- This is the nose of a robotic cat mouse. Owners press it to switch the toy on, cats bite it, and it meets walls first.
- Positions are in mm ahead of the snout's front face, on the nose's axis.
- It sits for good on a polycarbonate push rod: a 4 mm stem up to 2.2, then a 5.6 mm head from 2.2 to 5.4 with a 2 mm cross hole at 3.8.
- The snout's face is 8.2 mm across with a 0.4 mm edge radius. A recess in it is 6.7 mm across and 0.95 mm deep.
- The rod moves in 0.9 mm. This part must then land on the snout's face and take the blow.
- It must stay on under 20 N in any direction, and hide the stem.
- Falls of 0.8 m onto tile; saliva.
- 100,000 a year.

A glued or pushed-on ball would sooner or later be chewed off, so I mould TPU straight over the rod's head. The melt also fills the 2 mm cross hole, and that plug keeps the ball from turning or peeling. A 20 N pull bears on the head's shoulder: 20 / 12.1 mm² = 1.7 MPa.

The ball is 10 mm across, centred 3.7 mm ahead of the snout. That puts about 2 mm of rubber round the head and 3.3 mm in front of it for walls and teeth. Its back is cut flat at 0.9 mm, exactly the travel, so it lands on the snout's face at full press.

Behind the flat a 6.3 mm neck covers the stem. It sinks into the recess with 0.2 mm clearance all round and, as drawn, 0.05 mm left at the bottom. Moulded TPU varies by more than that, and a hard blow squeezes it further, so the neck may touch the bottom and share the blow. That does no harm: even a neck 0.1 mm too long stops the rod only at 0.85 mm, after the switch has clicked at 0.6 mm.

The part in CadQuery (millimetres):

```python
"""Nose ball. Along z, like the plunger, on which it is moulded."""

import math
import cadquery as cq

SNOUT_X = -32.5
NOSE_D, NOSE_X = 10, -36.2
NOSE_TRAVEL = 0.9  # the switch behind the rod clicks at 0.6; at 0.9 the rod's flange meets a guide inside the snout, and the ball the snout's face
NECK_D = 6.3
STEM_D = 4
HEAD_D, HEAD_FROM, HEAD_L, HEAD_HOLE = 5.6, 2.2, 3.2, 2  # the ball is moulded round this head and through its hole


def turned(profile):
    """A solid of revolution about z from a closed profile (radius, z)."""
    return profile.revolve(360, (0, 0, 0), (0, 1, 0))


def make_nose_plunger():
    """The stem and head inside the ball, ahead of the snout's face."""
    stem, head, front = STEM_D / 2, HEAD_D / 2, HEAD_FROM + HEAD_L
    plunger = turned(
        cq.Workplane("XZ")
        .polyline([(0, 0), (stem, 0), (stem, HEAD_FROM), (head, HEAD_FROM), (head, front - 1), (head - 1, front), (0, front)])
        .close()
    )
    hole = (
        cq.Workplane("XZ", origin=(0, 0, HEAD_FROM + HEAD_L / 2))
        .circle(HEAD_HOLE / 2)
        .extrude((HEAD_D + 1) / 2, both=True)
    )
    return plunger.cut(hole)


def nose_ball_outside():
    radius, centre = NOSE_D / 2, SNOUT_X - NOSE_X
    return turned(
        cq.Workplane("XZ")
        .lineTo(NECK_D / 2, 0)
        .lineTo(NECK_D / 2, NOSE_TRAVEL)
        .lineTo(math.sqrt(radius**2 - (centre - NOSE_TRAVEL) ** 2), NOSE_TRAVEL)
        .threePointArc((radius, centre), (0, centre + radius))
        .close()
    )


result = nose_ball_outside().cut(make_nose_plunger())
```
